Design the base structure of a 35 kg rack module: floor and sides, indoors, 1,000 a year. Datum: x from the middle, y back from the front face, z up from the underside.

Front pan and lid wrap the sides, inner faces 430 mm apart. The lid's underside is at z=307.3, inside corner radius 1.5. The structure ends at y=428.5.

Both sides, y/z:
- M4 threads: 11/(130.15, 180.15, 221.15, 281.15); (45, 220, 395)/296
- M6 lifting threads: (145, 245)/140
- M4 clearance: 11/(29.15, 89.15); (50, 150)/(109, 229); (225, 385)/199; 418.5/(30, 150, 270)

Right only: M4 clearance 304/272. Left only: M6 stud 55/162.

Floor, x/y: M4 studs ±200/(95, 150, 418); ±65/89.

Grille: forward-facing M3 threads at x=±187, z=7.3, seat at y=1.5.

Floor and sides can be one sheet folded to a U, which needs no welded seam and keeps its zinc. I use 1.5 mm galvanised steel, laser cut and folded, since 1,000 a year does not pay for a press tool of this size.

The U is 429.6 mm across, leaving 0.2 mm on each side for paint and bending scatter. The walls stop at z=305.8, where the lid's inside radius begins.

An M4 thread cut in 1.5 mm sheet has only two turns, so the threads are clinch nuts in 5.4 mm holes, and 8.7 mm for M6. Lifted at four points, each takes 35 × 9.81 / 4 = 86 N.

Two tabs, 14 mm wide and 13.5 mm high, rise from the floor's front edge for the grille, with reliefs beside each bend. They are folded before the walls. Their M3 nut holes end only 2.2 mm above the bend, so they are drilled after folding and stay round.

The part in build123d (millimetres):

```python
"""Chassis. Floor and side walls, with two tabs for the grille."""

from build123d import *

SIDES = (-1, 1)
UP = (0, 0, 1)
FRONT = (0, -1, 0)
BACK = (0, 1, 0)
RIGHT = (1, 0, 0)
HANGING = (Align.CENTER, Align.CENTER, Align.MAX)
CLEAR = {2.5: 2.9, 3: 3.4, 4: 4.5, 5: 5.5, 6: 6.6, 8: 8.4, 10: 11, 12: 13.5}
CLINCH = {3: (4.2, 6.3, 1.5), 4: (5.4, 7.9, 2), 5: (6.4, 8.7, 2), 6: (8.7, 11, 4), 8: (10.5, 12.7, 5.5)}  # hole, body, height
STANDOFF_H = 10
T = 1.5  # sheet; its cut edges are brushed, and drawn square
R = 1.5  # inside bend radius
BEND = R + T
HEIGHT = 310.3
WIDTH, DEPTH = 433, 430
HALF = WIDTH / 2
FIT = 0.2  # on each face of a side wall, for paint and the scatter of the bends
WALL = HALF - T - FIT  # outer face of a side wall
LAP = 2 * T + FIT  # over a wall and a flange
ROOF = HEIGHT - T  # top of the cover
REAR = DEPTH - T  # outer face of the rear panel
COVER_SCREW_Z = 296
COVER_SCREW_Y = (45, 220, 395)
REAR_SCREW_Z = (30, 150, 270)
FACE_SCREW_X = 187
GRILLE_SCREW_Z = 7.3
FLOOR_TAB_W, FLOOR_TAB_H = 14, 13.5
LIFT_Y, LIFT_Z = (145, 245), 140  # M6 nuts for the fitter's lifting handles, astride the centre of mass
BOND_Z = 162
WALL_STUD_Y = 55
EAR_T = 2
EAR_Z = HEIGHT / 2
EAR_SCREW_Y, EAR_SCREW_Z = 11, (-126, -66, -25, 25, 66, 126)  # from the ear's middle
GRID_Z = 167.5
SEAT_LOW = -6
TONGUE_T = 3
TONGUE_TOP = SEAT_LOW - TONGUE_T
BOARD_T = 1.6
PORT_Z = 230.6
FAN_Y = 40
FAN_T = 38
PLATE_Y = FAN_Y + FAN_T
TAB_SCREW = 11
PLATE_FOOT_X = (-65, 65)
DUCT_STUD_X, DUCT_STUD_Y = 200, (95, 150, 418)
BAR_T = 5
GRID_BAR_Z = GRID_Z + TONGUE_TOP - TONGUE_T - BAR_T  # undersides
GRID_POST_H = 50
DECK_Z = GRID_BAR_Z - GRID_POST_H
DECK_SCREW_Y = (50, 150)
SIDE_SCREW = 10
SHELF_Z = PORT_Z - BOARD_T - STANDOFF_H + T  # top of the partition's front level
SLOPE_H = 30
STEP_Z = SHELF_Z - SLOPE_H
SHELF_SCREW_Y, STEP_SCREW_Y = (50, 150), (225, 385)
SURGE_Y = (251, 357)
WING_SCREW_Z = 272


def at(x=0, y=0, z=0, way=UP):
    """A place whose z axis points along way."""
    return Location(Plane((x, y, z), x_dir=(0, 1, 0) if way[0] else (1, 0, 0), z_dir=way))


def lifted(places, height):
    """The same places, further out along their axes."""
    return [place * Pos(0, 0, height) for place in places]


def behind(places, grip):
    """The places on the far side of a grip, facing the other way."""
    return [place * Pos(0, 0, -grip) * Rot(180, 0, 0) for place in places]


def on_walls(spots, x=WALL):
    return [at(s * x, y, z, (s, 0, 0)) for s in SIDES for y, z in spots]


BRACKET_SCREWS, EAR_SCREWS = (on_walls([(EAR_SCREW_Y, EAR_Z + z) for z in heights], HALF + EAR_T) for heights in (EAR_SCREW_Z[:2], EAR_SCREW_Z[2:]))
SKIRT_SCREWS = on_walls([(y, COVER_SCREW_Z) for y in COVER_SCREW_Y], HALF)
REAR_SCREWS = on_walls([(REAR - SIDE_SCREW, z) for z in REAR_SCREW_Z])
GRILLE_SCREWS = [at(s * FACE_SCREW_X, 0, GRILLE_SCREW_Z, FRONT) for s in SIDES]
WALL_NUTS = behind(EAR_SCREWS, EAR_T + LAP) + behind(SKIRT_SCREWS, LAP)
LIFT_NUTS = behind(on_walls([(y, LIFT_Z) for y in LIFT_Y]), T)
WALL_STUD = at(-WALL, WALL_STUD_Y, BOND_Z, RIGHT)
PLATE_STUDS = [at(x, PLATE_Y + TAB_SCREW) for x in PLATE_FOOT_X]
DUCT_STUDS = [at(s * DUCT_STUD_X, y) for s in SIDES for y in DUCT_STUD_Y]
FLOOR_STUDS = DUCT_STUDS + PLATE_STUDS
DECK_SCREWS = on_walls([(y, DECK_Z - T + SIDE_SCREW) for y in DECK_SCREW_Y])
PARTITION_SCREWS = on_walls([(y, SHELF_Z - T + SIDE_SCREW) for y in SHELF_SCREW_Y] + [(y, STEP_Z - T + SIDE_SCREW) for y in STEP_SCREW_Y])
PARTITION_SCREWS += [at(WALL, sum(SURGE_Y) / 2, WING_SCREW_Z, RIGHT)]


def across(y):
    """The plane at y, with x to the right and z up; it looks to the front."""
    return Plane.XZ.offset(-y)


def folded(plane, path, thick=T, radius=R):
    """Section of a folded sheet. The path is one face; the metal lies to its left."""
    points = [Vector(p) for p in path]
    ways = [(b - a).normalized() for a, b in zip(points, points[1:])]
    lefts = [Vector(-w.Y, w.X) for w in ways]
    others = [p + (a + b) * (thick / (1 + a.dot(b))) for p, a, b in zip(points, lefts[:1] + lefts, lefts + lefts[-1:])]
    with BuildSketch(plane) as section:
        Polygon(*points, *reversed(others), align=None)
        for k in range(1, len(ways)):
            inner, outer = (others[k], points[k]) if ways[k - 1].cross(ways[k]).Z > 0 else (points[k], others[k])
            fillet(section.vertices().sort_by_distance(inner)[0], radius)
            fillet(section.vertices().sort_by_distance(outer)[0], radius + thick)
    return section.sketch


def patch(plane, u0, u1, v0, v1, radius=0):
    """A rectangle between two pairs of edges."""
    with BuildSketch(plane) as sketch:
        with Locations(((u0 + u1) / 2, (v0 + v1) / 2)):
            Rectangle(abs(u1 - u0), abs(v1 - v0))
        if radius:
            fillet(sketch.vertices(), radius)
    return sketch.sketch


def pierce(places, d, depth=T):
    """Holes from the face at each place into the metal."""
    with Locations(*places):
        Cylinder(d / 2, depth, align=HANGING, mode=Mode.SUBTRACT)


top = ROOF - BEND
with BuildPart() as chassis:
    extrude(folded(across(BEND), [(-WALL, top), (-WALL, 0), (WALL, 0), (WALL, top)]), REAR - BEND, dir=BACK)
    for s in SIDES:
        left = s * FACE_SCREW_X - FLOOR_TAB_W / 2
        extrude(patch(Plane.XY, left - 2, left + FLOOR_TAB_W + 2, 0, 2 * BEND), T, mode=Mode.SUBTRACT)  # bend reliefs
        extrude(folded(Plane.YZ.offset(left), [(T, FLOOR_TAB_H), (T, 0), (2 * BEND, 0)]), FLOOR_TAB_W)
    pierce(WALL_NUTS, CLINCH[4][0])
    pierce(LIFT_NUTS, CLINCH[6][0])
    pierce(behind(GRILLE_SCREWS, 2 * T), CLINCH[3][0])
    pierce(DECK_SCREWS + PARTITION_SCREWS + REAR_SCREWS + lifted(BRACKET_SCREWS, -EAR_T - T - FIT), CLEAR[4])
    pierce(lifted(FLOOR_STUDS, T), 4)
    pierce(lifted([WALL_STUD], T), 6)

result = chassis.part
```
